We need the lowest cover on the right flank of our floor robot, between nose and rear wheel. It comes off for belt changes.

Measure forward from the rear axle, and up from the floor.
- Covers above end at 356. The nose cover's rear edge is 738 ahead, with its foot at 276. The rear cover's front edge is 80 ahead.
- Rear tyre: 310 across, axle 155 up.
- Side brush: a disc 296 across, centred 690 ahead, which sticks out under your cover. Its top rises to 155 when lifted.
- A scrubbing roller, 140 across, is drawn out sideways by hand, 404 ahead, lying on the floor.
- The bumper's end reaches back under your cover's front, to 728 ahead, and is 248 high.
- Three blocks, which we glue behind your cover 645, 510 and 135 ahead, are screwed from below to the chassis plate, whose underside is 348 up.

Seams are 4 mm. The outer face leans out by 25 mm per metre downward, 475 from the centre line at 352 high, and curves in toward the nose. Wet, gritty, often bumped. 200 a year, with little money for tools.

A gently curved panel at this volume is best vacuum formed from ABS and routed. The 4 mm wall survives bumps and is light to lift off.

It is 650 mm long and reaches from 352 down to 160 at its lowest. What has to pass below sets the lower edge:
- At 160 the roller slides out with 20 mm to spare.
- Over the side brush the edge slopes up to 202, which leaves 47 mm above the lifted disc.
- In the last 38 mm it steps up to 272, close to the nose cover's foot, which leaves 24 mm above the bumper's end.

At the rear a round cut of 174 mm radius about the axle gives the tyre 19 mm all round. It leaves a tongue about 45 mm high at the rear edge, the panel's most delicate place.

The inner corners are rounded, by up to 60 mm, so that a knock does not start a crack. There are no screw holes in the face.

CAD program (CadQuery, mm):

```python
"""Lower panel right. x: to the robot's left, y: to its rear, z: up from the floor. The rear axle is at y = 350, so a place so far ahead of it is at y = 350 less that distance."""

import math
import cadquery as cq

WAIST = 723
HALF, FRONT, REAR = 466, -623, 663  # the plan at the waist
LEAN = 0.025  # mm a mm of height
PLAN_FRONT, PLAN_REAR = 2.85, 10  # how square the plan is
WALL = 4
SEAM = 4
NOSE_Y, BELT_LINE = -386, 354
LOWER_Y, LOWER_FOOT, ARCH_R = 268, 160, 174
LOWER_EDGE = [(-175, LOWER_FOOT), (-225, 202), (-346, 202), (-346, 272), (NOSE_Y, 272)]
AXLE_Y = 350
AXLE_Z = 155


def section(z):
    """Half width, middle and half length of the body's plan at a height."""
    lean = LEAN * (z - WAIST)
    front, rear = FRONT + lean, REAR - lean
    return HALF - lean, (front + rear) / 2, (rear - front) / 2


def fullness(x, y, z):
    """Under 1 inside the skin, over 1 outside."""
    half, middle, long = section(z)
    n = PLAN_FRONT if y < middle else PLAN_REAR
    return (abs(x / half) ** n + abs((y - middle) / long) ** n) ** (1 / n)


def outward(p, e=0.005):
    x, y, z = p
    return cq.Vector(
        fullness(x + e, y, z) - fullness(x - e, y, z),
        fullness(x, y + e, z) - fullness(x, y - e, z),
        fullness(x, y, z + 2 * e) * 2 - fullness(x, y, z + e) * 2,
    ).normalized()


def round_skin(angle, z, depth=0):
    """The point at that height and depth under the skin, at an angle round the plan (0 on the left side, -90 in front)."""
    c, s, level = math.cos(math.radians(angle)), math.sin(math.radians(angle)), z
    for _ in range(6 if depth else 1):
        half, middle, long = section(level)
        r = 1 / fullness(half * c, middle + long * s, level)
        p = (half * r * c, middle + long * r * s, level)
        n = outward(p)
        level = z + depth * n.z
    return cq.Vector(p[0] - n.x * depth, p[1] - n.y * depth, z)


def level_line(start, end, z, depth):
    n = max(6, round((end - start) / 3))
    points = [round_skin(start + (end - start) * k / n, z, depth) for k in range(n + 1)]
    return cq.Edge.makeSpline(points, parameters=list(range(n + 1)))


def between(a, b):
    return cq.Wire.assembleEdges([
        a,
        cq.Edge.makeLine(a.endPoint(), b.endPoint()),
        b,
        cq.Edge.makeLine(b.startPoint(), a.startPoint()),
    ])


def wall(start, end, levels, outer, inner):
    """What lies between two depths under the skin, from one angle to another, lofted through level sections."""
    return cq.Solid.makeLoft(
        [between(level_line(start, end, z, outer), level_line(start, end, z, inner)) for z in levels]
    )


def lower_outline():
    points = [
        (NOSE_Y + SEAM / 2, 380),
        (NOSE_Y + SEAM / 2, LOWER_EDGE[4][1]),
        LOWER_EDGE[3],
        LOWER_EDGE[2],
        LOWER_EDGE[1],
        LOWER_EDGE[0],
        (LOWER_EDGE[0][0], 130),
        (LOWER_Y - SEAM / 2, 130),
        (LOWER_Y - SEAM / 2, 380),
    ]
    s = cq.Sketch().polygon([*points, points[0]])
    for (y, z), r in ((LOWER_EDGE[3], 34), (LOWER_EDGE[2], 10), (LOWER_EDGE[1], 60)):
        s = s.reset().vertices(cq.selectors.NearestToPointSelector((y, z, 0))).fillet(r)
    return s.reset().push([(AXLE_Y, AXLE_Z)]).circle(ARCH_R, mode="s").reset()


blank = wall(-40, 26, (LOWER_FOOT, BELT_LINE - SEAM / 2), 0, WALL)
outline = cq.Workplane("YZ").placeSketch(lower_outline()).extrude(600)

result = cq.Workplane(obj=blank).intersect(outline).mirror("YZ")
```
